- What it does: completes a hinge by carrying the free end of a stepped pin in the second ear of a fork, and clamps the bearing's inner ring.
- Datum: middle of the bearing, on the pin's axis.
- The ring to be clamped ends at 14 mm.
- The pin's free end is 50 mm thick and stops at 58 mm, with an M12 thread in it.
- The ear reaches from 34 to 70 mm. Its bore is 60 mm, with a 90° countersink that starts at 64 mm.
- The ear must not be squeezed toward the other one when the screw is tightened.
- Half the rod's force, up to 57 kN, passes from pin to ear.
- It goes in and out by hand, from outside. Exposed to the hall's air.
- Quantity: 400 a year.

The clamping force has to stay between screw, pin and bearing. So this is a cap, not a plain bush: its rim presses on the bearing at 14 mm, and its 11 mm floor takes the M12 screw.

The head is conical like the ear's countersink but sits 0.3 mm off it. The rim therefore meets the bearing first, and the fork is never drawn together. The floor starts at 59 mm, 1 mm beyond the pin's end, for the same reason.

The wall is 5 mm, fixed by 50 and 60 mm. Over 30 mm of ear the load gives 57,000 / (60 × 30) = 32 MPa of pressure, easy for S355. Outside it is 59.98 mm, so it slides in by hand. Getting it out is harder: with the screw gone, the head lies flush in the ear, and a plain floor would offer no grip. So two M8 threads go right through the floor, opposite each other on a 32 mm circle. Screws in them press on the pin's end and jack the cap out. At other times grease fills the threads and keeps the hall's damp from the pin. Bore and outside are turned in one chucking, since any error between them would tilt the pin.

The model, in build123d:

```python
"""Bearing spacer."""

import math
from collections import namedtuple
from functools import cache
from build123d import *

STOCK = 4  # left on a casting where it is machined
SEAT_FIT = 0.02  # the outside is so much smaller than the ear's bore
CLEARANCE = {3: 3.4, 4: 4.5, 5: 5.5, 6: 6.6, 8: 9, 10: 11, 12: 13.5, 16: 17.5, 20: 22, 24: 26}  # ISO 273, medium
Seat = namedtuple("Seat", "name at d depth core lead over", defaults=(0, 0, 0, STOCK))
Holes = namedtuple("Holes", "name places d depth through tap sink ream", defaults=(True, None, None, False))


def up(x=0, y=0, z=0):
    return Pos(x, y, z)


def clear(name, places, thread, depth, sink=None):
    return Holes(name, places, CLEARANCE[thread], depth, sink=sink)


DRIVE_BEARING = (50, 90, 28)  # BS2-2210-2RS
DRIVE_HEAD, DRIVE_PLAY = (70, 6), 0.3  # the heads of pin and spacer lie in countersinks of the fork, with this end play
FORK_HALF = 70
DRIVE_SLEEVE = 60
FORK_FLOOR = FORK_HALF - DRIVE_HEAD[1]


def outline(corners):
    """A face through corners (x, y, radius)."""
    runs = []
    for before, (x, y, radius), after in zip([corners[-1], *corners], corners, [*corners[1:], corners[0]]):
        corner = Vector(x, y)
        back, on = (Vector(*before[:2]) - corner).normalized(), (Vector(*after[:2]) - corner).normalized()
        half = math.radians(back.get_angle(on)) / 2
        crown = corner + (back + on).normalized() * (radius / math.sin(half) - radius) if radius else None
        runs.append((corner + back * radius / math.tan(half), crown, corner + on * radius / math.tan(half)))
    edges = []
    for (start, crown, end), following in zip(runs, [*runs[1:], runs[0]]):
        if crown is not None:
            edges.append(Edge.make_three_point_arc(start, crown, end))
        edges.append(Edge.make_line(end, following[0]))
    face = Face(Wire(edges))
    return face if face.normal_at().Z > 0 else -face


def spun(corners):
    """Half a section (radius, z, corner radius) turned about z."""
    with BuildPart() as part:
        with BuildSketch(Plane.XZ):
            add(outline(corners))
        revolve(axis=Axis.Z)
    return part.part


def turned(outside, inside=None):
    """A round piece from its outside and its bore, each (diameter, z) from the bottom up."""
    inside = inside or [(0, outside[0][1]), (0, outside[-1][1])]
    return spun([(d / 2, z, 0) for d, z in [*outside, *inside[::-1]]])


def machine(cuts):
    """Cuts seats and holes into the part that is being built."""
    tools = []
    for cut in cuts:
        if isinstance(cut, Seat):
            mouth = [(cut.d, -cut.lead), (cut.d + 2 * cut.lead, 0), (cut.d + 2 * cut.lead, cut.over + 0.5)] if cut.lead else [(cut.d, cut.over + 0.5)]
            places, tool = [cut.at], turned([(cut.d, -cut.depth), *mouth])
        else:
            depth = cut.depth + cut.through
            steps = [(cut.tap[0] if cut.tap and cut.through else cut.d, depth)]
            steps += [(cut.tap[0], cut.tap[2])] if cut.tap and not cut.through else []
            steps += [cut.sink] if cut.sink else []
            ends = [-deep for _, deep in steps[1:]] + [0.5]
            places, tool = cut.places, turned([point for (d, deep), end in zip(steps, ends) for point in ((d, -deep), (d, end))])
        tools += [at * tool.solid() for at in places]
    add(tools, mode=Mode.SUBTRACT)


def drilled(blank, cuts):
    with BuildPart() as part:
        add(blank)
        machine(cuts)
    return part.part


def countersunk_head(play):
    d = DRIVE_HEAD[0]
    return [(d, FORK_FLOOR + play + (d - DRIVE_SLEEVE) / 2), (d, FORK_HALF - 0.3), (d - 0.6, FORK_HALF)]


DRIVE_SEAT, DRIVE_PIN_END = DRIVE_BEARING[2] / 2, FORK_HALF - 12
SPACER = ([(DRIVE_SLEEVE - 3, DRIVE_SEAT), (DRIVE_SLEEVE - SEAT_FIT, DRIVE_SEAT + 2), (DRIVE_SLEEVE - SEAT_FIT, FORK_FLOOR + DRIVE_PLAY),
           *countersunk_head(DRIVE_PLAY)],
          [(DRIVE_BEARING[0] + 1, DRIVE_SEAT), (DRIVE_BEARING[0], DRIVE_SEAT + 0.5), (DRIVE_BEARING[0], DRIVE_PIN_END + 1), (0, DRIVE_PIN_END + 1), (0, FORK_HALF)])
JACK_CIRCLE, JACK_THREAD = 32, (8, 1.25, 11)  # screws in the floor press on the pin's end; thread, pitch, length, drawn at full diameter
SPACER_HOLES = [clear("end screw", [up(z=FORK_HALF)], 12, FORK_HALF - DRIVE_PIN_END),
                Holes("jacking screws", [up(side * JACK_CIRCLE / 2, 0, FORK_HALF) for side in (-1, 1)], 6.8, FORK_HALF - DRIVE_PIN_END, tap=JACK_THREAD)]


@cache
def make_bearing_spacer():
    return drilled(turned(*SPACER), SPACER_HOLES)


result = make_bearing_spacer()
```
